Leads come up out of a drone's arm through a 13 mm hole in the floor of the controller's tray. The hole has to be closed to IP54 round them. Take the hole's centre as datum, with x along the arm. Two power leads, 3.2 mm thick, pass at y = ±2.6 mm. Two thin leads, 1.8 mm thick, pass at x = ±4.6 mm. A thermal pad and the circuit board lie on the floor, so nothing may rise above it; below it the hole is at least 2 mm deep. The leads are threaded before they are soldered to the board. The arm vibrates, at -20 to 60 °C. Please plan for 1,200 a year.

Four leads of two sizes through one hole call for a soft disc that grips each of them. It is silicone, laser cut from 2 mm sheet, which needs no mould for 1,200 pieces.

The holes are about an eighth smaller than the leads: 2.8 mm for the power pair and 1.6 mm for the thin ones. The stretched rim seals on the insulation and still gives when the arm shakes. Because the leads are threaded first, no slit is needed, and so there is none to leak.

The disc is 12.95 mm across and goes into the hole with a film of silicone sealant, its top flush with the floor. The thinnest web, outside a thin lead, is 1.1 mm; between the power leads it is 2.4 mm.

CAD program (CadQuery, mm):

```python
"""Riser gland."""

import cadquery as cq

RISER_X, RISER_D = -25, 13  # the hole for the leads
GLAND_T = 2
WIRE_Y = 2.6
SIGNAL_X = RISER_X - 4.6
LAMP_X = RISER_X + 4.6
ARM_LEAD = 3.2
THIN_LEAD = 1.8


def gland(outline, lead_holes, thickness=GLAND_T):
    """A soft wall that grips and seals the leads: its holes are an eighth smaller."""
    part = outline.extrude(thickness)
    for points, d in lead_holes:
        leads = cq.Workplane("XY").pushPoints(points).circle(round(0.88 * d, 1) / 2).extrude(thickness)
        part = part.cut(leads)
    return part


def make_riser_gland():
    return gland(
        cq.Workplane("XY").circle(RISER_D / 2 - 0.025),
        [
            ([(0, s * WIRE_Y) for s in (1, -1)], ARM_LEAD),
            ([(x - RISER_X, 0) for x in (SIGNAL_X, LAMP_X)], THIN_LEAD),
        ],
    )


result = make_riser_gland()
```
